- Joins a fork and an eye at the main hinges and large cylinders of a hydraulic machine.
- The fork has two plates, 12.7 mm thick and 26 apart, bored 30. The eye between them is 25 wide and also turns on 30 mm.
- Worst load: 125 kN, from a cylinder pulling at full pressure.
- The joint swings slowly through up to 90 degrees.
- Grease must reach the middle of the eye from outside, through an M6 nipple with a 10 mm thread.
- A fitter must be able to take the joint apart with spanners.
- Spray and slurry outdoors.
- 320 a year.

Across the fork, 125 kN bends the pin with 62.5 kN × 13.1 mm = 0.82 kN m. At 29.95 mm diameter that is about 310 MPa, which would leave S355 almost no reserve. So I use 42CrMo4, with the running surface induction-hardened and ground.

It is turned from 38.1 mm hexagon bar, so the 10 mm head has its spanner flats without milling. The plain shank is 50.6 long and the fork 51.4 across. The shank ends just inside the far plate, and a washer can seat on that plate before the M20 lock nut. The thread is 33 long.

A 5 mm hole runs down from the nipple in the head. It meets a 3 mm cross hole 25.7 below the head, at the middle of the eye. Zinc covers everything but the fits.

The part in build123d (millimetres):

```python
"""Pivot pin."""

import functools
import math
from build123d import *

T13 = 12.7
PITCH = {3: 0.5, 4: 0.7, 5: 0.8, 6: 1, 8: 1.25, 10: 1.5, 12: 1.75, 16: 2, 20: 2.5, 22: 1.5, 30: 2, 33: 2, 48: 2}
RELIEF = 4
NIPPLE_THREAD = 10
GREASE_WAY = 3
PIN_PLAY = 0.05
FORE = (1, 0, 0)
DOWN = (0, 0, -1)
FORK = 26
PIN_HEAD = 10
BIG_PIN_GRIP = 50.6
BIG_PIN_HEX = 38.1
BIG_PIN = 30


def outline(*corners, mode=Mode.ADD):
    """A polygon in the open sketch. A third number rounds that corner, or chamfers it if it is negative."""
    points, edges = [Vector(c[0], c[1]) for c in corners], []
    ends = []
    for k, corner in enumerate(corners):
        here, size = points[k], corner[2] if len(corner) > 2 else 0
        back, on = (points[k - 1] - here).normalized(), (points[(k + 1) % len(points)] - here).normalized()
        half = math.acos(max(-1, min(1, back.dot(on)))) / 2
        leg = size / math.tan(half) if size > 0 else -size
        ends.append((here + back * leg, here + on * leg))
        if size > 0:
            edges.append(Edge.make_three_point_arc(ends[k][0], here + (back + on).normalized() * (size / math.sin(half) - size), ends[k][1]))
        elif size < 0:
            edges.append(Edge.make_line(*ends[k]))
    edges += [Edge.make_line(ends[k - 1][1], ends[k][0]) for k in range(len(ends)) if (ends[k - 1][1] - ends[k][0]).length > 1e-6]
    add(Face(Wire(edges)), mode=mode)


def boss(d, start, way, length, mode=Mode.ADD):
    """A round boss, or a bore, from a point along a direction."""
    add(Solid.make_cylinder(d / 2, length, Plane(Vector(start), z_dir=Vector(way))), mode=mode)


def bore(d, start, way, depth):
    boss(d, start, way, depth, Mode.SUBTRACT)


def drilled(d, start, way, depth):
    """A blind hole that ends in the drill's point."""
    bore(d, start, way, depth)
    add(Solid.make_cone(d / 2, 0, 0.3 * d, Plane(Vector(start) + Vector(way) * depth, z_dir=Vector(way))), mode=Mode.SUBTRACT)


def hexagon(across_flats):
    RegularPolygon(across_flats / 2, 6, major_radius=False)


def shoulder_pin(d, grip, thread, thread_l, flats, relieved=True):
    """A pin from hexagon bar: head above z = 0, plain shank and thread below. Without a relief, the thread runs out under the washer."""
    core = thread / 2 - 0.75 * PITCH[thread]
    neck = [(core, -grip), (core, -grip - RELIEF), (thread / 2, -grip - RELIEF)] if relieved else [(thread / 2, -grip)]
    with BuildPart() as pin:
        with BuildSketch():
            hexagon(flats)
        extrude(amount=PIN_HEAD)
        with BuildSketch(Plane.XZ):
            outline((0, 0), (d / 2, 0), (d / 2, -grip, -0.8), *neck, (thread / 2, -grip - thread_l, -1.5), (0, -grip - thread_l))
        revolve(axis=Axis.Z)
    return pin.part


PIN_MIDDLE = T13 + FORK / 2


@functools.cache
def make_pivot_pin():
    """Grease goes from a nipple in its head to the middle of the eye."""
    plain = shoulder_pin(BIG_PIN - PIN_PLAY, BIG_PIN_GRIP, 20, 33, BIG_PIN_HEX, False)
    with BuildPart() as pin:
        add(plain)
        drilled(5, (0, 0, PIN_HEAD), DOWN, PIN_HEAD + PIN_MIDDLE + GREASE_WAY)
        bore(6, (0, 0, PIN_HEAD), DOWN, NIPPLE_THREAD + 2)
        bore(GREASE_WAY, (0, 0, -PIN_MIDDLE), FORE, BIG_PIN)
    return pin.part


result = make_pivot_pin()
```
